A transceiver cage pokes through a window in a steel front, and the gap around it leaks radio noise. This part closes the gap over the cage's roof and both sides. Datum: middle of the cage's mouth, on the board; y runs inward, z up.

- Cage skin: 57.25 wide, roof at z = 9.7, sheet 0.25.
- The window's rim stands 0.8 off the skin, from y = 2 to 3. It slides on from the mouth.
- Notches in the mouth, 3.3 wide and 0.6 deep: on the roof at 0 and ±4.75 from port centres x = ±7.125 and ±21.375; on the sides at z = 2.6 and 7.35.
- Nothing may stand ahead of the mouth, where modules stop.
- Folded lugs occupy the roof at y 3.2 to 5.8 and 14.7 to 17.3, at x = 0 and ±14.25.
- Contact at every notch, roughly 0.5 N, without a permanent set.
- 120,000 a year.

Sixteen contacts at about half a newton call for very thin, springy strip. I take nickel silver 0.08 mm thick in spring temper, left bare so that it can be laser spot welded to the cage.

A spine from y = 11.2 to 13.1 runs between the two rows of lugs and folds down both sides. From it, fingers 3 mm wide bow forward to a crest at y = 2.8, inside the rim's thickness. The crest stands 1.2 off the skin, so the rim presses it in by 0.4. As a beam 10.2 long, loaded 2.2 from its front end, a finger gives about 0.6 N at 340 MPa.

The front slope lets the window ride up the bow as it slides on. Each finger then curls through its notch and back along the inside of the cage. The hook can creep forward when the bow flattens, and the notch's 0.6 depth keeps the curl behind the mouth.

CAD program (FreeCAD, mm):

```python
"""Finger spring band. Wraps the roof and both sides of a cage."""

import FreeCAD as App
import Part
from FreeCAD import Vector

PORT_W = 14
PORT_H = 8.95
CAGE_T = 0.25
PORT_PITCH = PORT_W + CAGE_T
PORT_X = [(i - 1.5) * PORT_PITCH for i in range(4)]
FLOOR_Z = 0.5
CAGE_W, CAGE_H, CAGE_BEND = 4 * PORT_PITCH + CAGE_T, FLOOR_Z + PORT_H + CAGE_T, 2 * CAGE_T
WALL_TAB_Z = FLOOR_Z + PORT_H / 2
FINGER_T, FINGER_R, FINGER_W, FINGER_PITCH, FINGER_PRESS = 0.08, 0.16, 3, PORT_PITCH / 3, 0.4
MOUTH_NOTCH = (FINGER_W + 0.3, 0.6)  # keeps a pressed finger's curl behind the mouth, on which a module's shoulder stops (INF-8074)
FINGER_ROOT, FINGER_CREST = 10.8, 2.8  # y of a bow's root, and of its crest in the window's rim
FINGER_NOSE, FINGER_HOOK = MOUTH_NOTCH[1] - 1, MOUTH_NOTCH[1] + 0.8  # y of the corner that is curled round the notch's edge, and of the hook's end inside
FINGER_GAP = 0.8
BAND_SPINE = (11.2, 13.1)
ROOF_FINGERS = [x + i * FINGER_PITCH for x in PORT_X for i in (-1, 0, 1)]
SIDE_FINGERS = [WALL_TAB_Z + s * FINGER_PITCH / 2 for s in (-1, 1)]


def bent(points, axis, t, r):
    """The section of sheet t thick, bent to the inside radius r along a middle line. The bends turn about axis."""
    runs = [(b - a).normalize() for a, b in zip(points, points[1:])]
    normals = [axis.cross(d) for d in runs]
    left, right = [points[0] + normals[0] * (t / 2)], [points[0] - normals[0] * (t / 2)]
    for corner, d, n0, n1 in zip(points[1:], runs, normals, normals[1:]):
        # the bend's centre lies on the side to which the path turns
        bend = (r + t / 2) * (1 if d.dot(n1) < 0 else -1)
        centre = corner + (n0 + n1) * (bend / (1 + n0.dot(n1)))
        for side, offset in ((left, t / 2), (right, -t / 2)):
            side += [centre + n * (offset - bend) for n in (n0, (n0 + n1).normalize(), n1)]
    left.append(points[-1] + normals[-1] * (t / 2))
    right.append(points[-1] - normals[-1] * (t / 2))

    section, last = [], right[0]
    for side in (left, right[::-1]):
        section.append(Part.LineSegment(last, side[0]))
        last = side[0]
        for i in range(1, len(side) - 1, 3):
            start, middle, end = side[i:i + 3]
            section += [Part.LineSegment(last, start), Part.Arc(start, middle, end)]
            last = end
        section.append(Part.LineSegment(last, side[-1]))
        last = side[-1]
    return Part.Face(Part.Wire([curve.toShape() for curve in section]))


def on_sides(width, places):
    """Places (y, z) on both sides of the cage, with z looking outward."""
    return [
        App.Placement(Vector(s * width / 2, y, z), App.Rotation(Vector(0, 1, 0), s * 90))
        for s in (1, -1)
        for y, z in places
    ]


BAND_PLACES = [App.Placement(Vector(x, 0, CAGE_H), App.Rotation()) for x in ROOF_FINGERS]
BAND_PLACES += on_sides(CAGE_W, [(0, z) for z in SIDE_FINGERS])


def finger_path(gap, spine):
    """(y, height over the cage's skin): from the spine over a crest in the window's rim, through the mouth's notch and back along the inside."""
    crest, inside = gap + FINGER_PRESS - FINGER_T, -CAGE_T - FINGER_T
    corners = (spine[1], 0), (FINGER_ROOT, 0), (FINGER_CREST, crest), (FINGER_NOSE, inside), (FINGER_HOOK, inside)
    return [(y, z + FINGER_T / 2) for y, z in corners]


def finger(gap, spine):
    """A grounding finger, drawn free. The window's rim rides up the bow and presses it in, while its hook slides in the mouth's notch."""
    path = [Vector(-FINGER_W / 2, y, z) for y, z in finger_path(gap, spine)]
    return bent(path, Vector(1, 0, 0), FINGER_T, FINGER_R).extrude(Vector(FINGER_W, 0, 0))


half, top, low = (CAGE_W + FINGER_T) / 2, CAGE_H + FINGER_T / 2, SIDE_FINGERS[0] - FINGER_W / 2
band = bent(
    [Vector(x, BAND_SPINE[1], z) for x, z in ((-half, low), (-half, top), (half, top), (half, low))],
    Vector(0, -1, 0),
    FINGER_T,
    CAGE_BEND,
).extrude(Vector(0, BAND_SPINE[0] - BAND_SPINE[1], 0))
bow = finger(FINGER_GAP, BAND_SPINE)
bows = []
for place in BAND_PLACES:
    placed = bow.copy()
    placed.Placement = place
    bows.append(placed)

result = band.fuse(bows).removeSplitter()
Part.show(result)
```
